This part closes the sliding drum that carries a drawing toy's two arm motors, steadies the tops of its cranks and stops their swing; one per toy, 100,000 a year. With x right, y back and z up from the table, the drum's rim has a 48.8 mm radius at z 54.5, and three 4.4 mm posts end at z 62.5, at (±14, -37) and (0, 22); cranks 10 mm wide, between z 56 and 61, turn about (±21.5, 19.5) from 28° back to 47° forward of straight sideways, with 8 mm journals that rise through the cover into separate bearings, screwed down at (±7, 14.5) and (±7, 24.5) and loaded sideways with about 2.5 N. Guide pins of 4 mm stand at (±39.5, -12) with 5.4 mm coil springs that press down at z 69, tubes of about 7.5 mm stand at (±35.3, -20.5), springs below reach up to z 59.1, cables pass behind y 30 between x -25 and 25, a screwdriver must reach down through the cover to the 4.2 mm heads of the screws that hold the frame under the drum, at (±21, -38) and (±38, 22), and the cover rises 2.5 mm toward a deck at z 71.5, which ends short of the pins.

The cover is half of the guide and half of the crank's support, so it is a stiff cup: a 2 mm top from z 62.5 to 64.5 and a 1.8 mm skirt down to the rim. It is moulded in ABS and parted at its top face.

The skirt is open from y -14.9 to 33.4. At 47° forward, a crank's front edge meets the end of that opening, which therefore serves as the home stop without another piece.

Bushes rise to z 69, where the springs bear on them, and put a guide land as high as possible. One bore is round and the other slotted. Sockets under the top fit over the three posts and locate the cover before its screws go in.

Holes of 9.4 mm let the journals through without touching. Bosses for the bearings' screws stop at z 59.5, 0.4 mm above the springs.

The part in CadQuery (millimetres):

```python
"""Carriage cover."""

import math
import cadquery as cq

SHELL_SCREWS = [(s * x, y) for x, y in ((35.3, -20.5), (20.2, 39.2)) for s in (1, -1)]
TUBE_Z = 87
TUBE_D = 7
PILOT = 1.75
BOSS_D = 4.4
CLEAR_D = 2.4
FLANGE_T = 2
FRAME_SCREWS = [(s * x, y) for x, y in ((21, -38), (38, 22)) for s in (1, -1)]
DRIVER_D = 5  # the way through carriage and cover to the frame's screws
GUIDES = [(-39.5, -12), (39.5, -12)]
GUIDE_D = 4
BUSH_D, BUSH_LAND, BUSH_Z = 7.4, 2.5, (37, 69)  # from the foot of the carriage's bush to the top of the cover's
DRUM_R, DRUM_WALL, DRUM_Z, DRUM_NOTCH = 49, 1.8, (42, 54.5), (26, 29)
COVER_Z, COVER_OPENING, COVER_SCREWS = 62.5, (-14.9, 33.4), [(-14, -37), (14, -37), (0, 22)]
BEARING_HOLES = [(14.5, -5), (14.5, 5)]
HOOK_Z = 56.9
BIAS_D = 4.4
SHOULDER_X = 21.5
SHOULDER_Y = 19.5
RUNNING = 0.1
JOURNAL_D = 8
COVER_TOP = COVER_Z + FLANGE_T
SHOULDERS = [(-SHOULDER_X, SHOULDER_Y), (SHOULDER_X, SHOULDER_Y)]
BEARING_SCREWS = [(s * (SHOULDER_X - x), SHOULDER_Y + y) for s in (-1, 1) for x, y in BEARING_HOLES]
ORIGIN = [(0, 0)]


def peg(spots, d, z0, z1, draft=0.5):
    """Round bosses or holes, d across at z0, that narrow toward z1 by the draft (or widen, if it is negative)."""
    h = abs(z1 - z0)
    start, way = cq.Vector(0, 0, z0), cq.Vector(0, 0, z1 - z0)
    if draft:
        body = cq.Solid.makeCone(d / 2, d / 2 - h * math.tan(math.radians(draft)), h, start, way)
    else:
        body = cq.Solid.makeCylinder(d / 2, h, start, way)
    return cq.Workplane("XY").pushPoints(spots).eachpoint(lambda loc: body.moved(loc))


def rib(x0, x1, y0, y1, z0, z1, draft=0.6, r=0):
    """A rib or pocket with these sides at z0 and corners of radius r."""
    ends = []
    for z, less in ((z0, 0), (z1, abs(z1 - z0) * math.tan(math.radians(draft)))):
        end = cq.Sketch().rect(abs(x1 - x0) - 2 * less, abs(y1 - y0) - 2 * less)
        if r:
            end = end.vertices().fillet(r - less).reset()
        ends.append(end.moved(cq.Location(cq.Vector((x0 + x1) / 2, (y0 + y1) / 2, z))))
    return cq.Workplane("XY").placeSketch(*ends).loft(ruled=True)


def guide_bores(body, z0, z1):
    """A round bore on one guide pin and a slot on the other, so that their spacing cannot bind. Each bears on a land at z0 and is relieved from there to z1."""
    land, (x, y) = z0 + math.copysign(BUSH_LAND, z1 - z0), GUIDES[1]
    r = (GUIDE_D + RUNNING) / 2
    for start, end, draft in ((z0, land, 0), (land, z1, -4)):
        body = body.cut(peg(GUIDES[:1], 2 * r, start, end, draft))
        body = body.cut(rib(x - r - 0.3, x + r + 0.3, y - r, y + r, start, end, draft, r - 0.05))
    return body


def tube_d(z):
    """The tub's screw tubes at height z."""
    return TUBE_D + 2 * (TUBE_Z - z) * math.tan(math.radians(0.5))


def make_carriage_cover():
    """It carries the cranks' upper bearings; the front ends of its openings are the arms' home stops, met before the thick joint on a crank's outer end reaches the toy's shell around the drum"""
    top, (notch_x, notch_y) = COVER_TOP, DRUM_NOTCH
    low = HOOK_Z + BIAS_D / 2 + 0.4
    cover = (
        peg(ORIGIN, 2 * DRUM_R, top, DRUM_Z[1], 0.6)
        .cut(peg(ORIGIN, 2 * (DRUM_R - DRUM_WALL), COVER_Z, DRUM_Z[1], -0.6))
        .cut(rib(-60, 60, *COVER_OPENING, COVER_Z, DRUM_Z[1], -0.6))
        .cut(rib(-notch_x, notch_x, notch_y, 60, top, DRUM_Z[1], -0.6, 2.2))
        .cut(peg(SHOULDERS, JOURNAL_D + 1.4, top, COVER_Z, -5))
        .union(peg(BEARING_SCREWS, BOSS_D, COVER_Z, low, 1))
        .cut(peg(BEARING_SCREWS, PILOT, top, low, 0))
        .union(peg(COVER_SCREWS, BOSS_D + 2.8, COVER_Z, COVER_Z - 1.5, 1))
        .cut(peg(COVER_SCREWS, BOSS_D + 0.1, COVER_Z, COVER_Z - 1.5, -6))  # sockets for the carriage's posts
        .cut(peg(COVER_SCREWS, CLEAR_D, COVER_Z, top, 0))
        .cut(peg(SHELL_SCREWS[:2], tube_d(COVER_Z) + 1.4, top, COVER_Z, -1))
        .union(peg(GUIDES, BUSH_D, top, BUSH_Z[1]))
    )
    cover = guide_bores(cover, BUSH_Z[1], COVER_Z)
    return cover.cut(peg(FRAME_SCREWS, DRIVER_D, top, COVER_Z, -1))


result = make_carriage_cover()
```
